At the front of an underwater gripper arm, one piece closes the dry tube, lets the push rod through and anchors the jaws. Distances run back from its front face.

- Tube: starts at 20.3 mm, with a 41 mm sealing bore 12 mm long, then M40 x 1 to 44.3 mm. A sleeve inside, 35 mm in bore, needs a stop at 56 mm.
- Push rod: 8 mm, polished, 15 mm stroke. Its fork has a round body, 21.9 mm across, whose rear face moves between 21 and 36 mm. The body is 21 mm long, and two 3 mm vents through it let out the water behind. Side knocks on the jaws must not reach the rod.
- The fork's cross pin has a 9 mm head and clip, reaches 11 mm from the axis, and comes back to 6 mm.
- Jaws: 8 mm thick. Their heels slide on two fixed 5 mm pins, 15 mm to either side at 6 mm, and sweep back to 15.5 mm. Each pin takes up to 1.2 kN.
- Sea water at 3.6 MPa, with sand. 100 a year.

Seals, guide and thread must share one axis, so I turn them from a single 6061 bar and anodise it.

A 22 mm bore, 38 mm deep, guides the fork's body. It takes the side knocks and leaves 2 mm behind the body at full stroke. Behind it the bore drops to 8.1 mm, with two O-ring grooves 11.3 mm across. They squeeze a 2 mm cord by about 17%. A 10 mm seat at the rear takes a plain bush for the rod.

A slot 8.3 mm wide and 16.5 mm deep lets the heels swing with 1 mm to spare. A second slot across it, 10.5 mm wide, clears the cross pin's head and clip. The heel pins pass through solid metal on both sides of the jaw slot, so they are held at both ends, and flats seat their heads and clips.

Sand will collect in the guide, so an M3 hole at 16 mm is there to rinse it out. Further back, the tube would cover it. On its own the hole would fail: the fork's body lies over it all along the stroke, and water would get past only through a gap of 0.05 mm. So I ask the fork's designer for a groove in line with the hole, 3 mm wide, 1.5 mm deep and running 7 mm forward from the body's rear face, and for a second one opposite, so that the fork can go in either way up. With the rod fully forward, the groove reaches from 14 to 21 mm and the hole from 14.5 to 17.5 mm. The groove then joins the hole to the room behind the body, and the sand leaves through the vents. Until the fork has its groove, the guide can't be rinsed through this hole.

CAD program (CadQuery, mm):

```python
"""Nose collar. Guides the clevis, seals the push rod, and holds the pins on which the jaws' heels slide."""

import cadquery as cq

ARM_LAND_D = 41
ARM_THREAD = 40
ARM_GROOVE_D, ARM_GROOVE_W, ARM_GROOVE_AT = 37.7, 2.65, 4  # O-rings 37 x 2 are stretched 2 % onto them
NOSE_D, NOSE_L, NOSE_END = 44, 20, 56
NOSE_ROOM_D, NOSE_ROOM = 22, 38  # guides the clevis
RINSE_Z, RINSE_SPOT = 16, (6, 0.3)  # the screw on top of the collar; y points down
JAW_SLOT, JAW_SLOT_DEPTH, PIN_SLOT, PIN_SLOT_DEPTH = 8.3, 16.5, 10.5, 12
ROD_D = 8
ROD_BORE = 8.1
ROD_GROOVES = (40, 44.5)
ROD_GROOVE_D = 11.3
ROD_BUSH_D, ROD_BUSH_L = 10, 6.5
HEEL_X, HEEL_Z, HEEL_PIN, HEEL_GRIP, HEEL_SPOT = 15, 6, 5, 26, 8
END_CAP_L = 24
SIDES = (1, -1)  # port, starboard


def turned(points):
    """A round piece, from the (diameter, z) corners of its half section."""
    return cq.Workplane("XZ").polyline([(d / 2, z) for d, z in points]).close().revolve(360, (0, 0, 0), (0, 1, 0))


def groove(z, width, d_in, d_out):
    """A ring-shaped groove from z upward."""
    return turned([(d_in, z), (d_out, z), (d_out, z + width), (d_in, z + width)])


ARM_PLUG = [(ARM_LAND_D - 0.1, 0), (ARM_LAND_D - 0.1, 10), (ARM_THREAD, 11), (ARM_THREAD, 23.2), (ARM_THREAD - 1.6, END_CAP_L)]  # from the collar's shoulder
ARM_PLUG_RELIEF = (11, 2.65, ARM_THREAD - 1.6)
NOSE_OUTSIDE = [(NOSE_D - 2, 0), (NOSE_D, 1), (NOSE_D, NOSE_L), *[(d, NOSE_L + z) for d, z in ARM_PLUG], (ARM_THREAD - 1.6, NOSE_END - 0.5), (ARM_THREAD - 2.6, NOSE_END)]
NOSE_INSIDE = [(ROD_BUSH_D + 0.8, NOSE_END), (ROD_BUSH_D, NOSE_END - 0.4), (ROD_BUSH_D, NOSE_END - ROD_BUSH_L - 0.5), (ROD_BORE, NOSE_END - ROD_BUSH_L - 0.5), (ROD_BORE, NOSE_ROOM), (NOSE_ROOM_D, NOSE_ROOM), (NOSE_ROOM_D, 0.5), (NOSE_ROOM_D + 1, 0)]

collar = (
    turned(NOSE_OUTSIDE + NOSE_INSIDE)
    .cut(groove(NOSE_L + ARM_GROOVE_AT, ARM_GROOVE_W, ARM_GROOVE_D, NOSE_D))
    .cut(groove(NOSE_L + ARM_PLUG_RELIEF[0], *ARM_PLUG_RELIEF[1:], NOSE_D))
)
for z in ROD_GROOVES:
    collar = collar.cut(groove(z, ARM_GROOVE_W, ROD_D, ROD_GROOVE_D))
collar = (
    collar
    .cut(cq.Workplane("XY").box(2 * NOSE_D, JAW_SLOT, JAW_SLOT_DEPTH, centered=(True, True, False)))
    .cut(cq.Workplane("XY").box(PIN_SLOT, 2 * NOSE_D, PIN_SLOT_DEPTH, centered=(True, True, False)))
    .cut(
        cq.Workplane("XZ", origin=(0, 0, HEEL_Z))
        .pushPoints([(s * HEEL_X, 0) for s in SIDES])
        .circle(HEEL_PIN / 2)
        .extrude(NOSE_D / 2, both=True)
    )
)
for way in SIDES:  # seats for the pins' heads and clips, open to the side
    collar = collar.cut(
        cq.Workplane("XZ", origin=(0, way * HEEL_GRIP / 2, HEEL_Z))
        .pushPoints([(s * (HEEL_X + HEEL_SPOT / 2), 0) for s in SIDES])
        .slot2D(2 * HEEL_SPOT, HEEL_SPOT)
        .extrude(-way * NOSE_D)
    )
for d, depth in (RINSE_SPOT, (3, NOSE_D / 2)):  # grit is rinsed out of the guide through this thread, once the fork's body has its groove
    collar = collar.cut(cq.Workplane("XZ", origin=(0, -NOSE_D / 2, RINSE_Z)).circle(d / 2).extrude(-depth))

result = collar
```
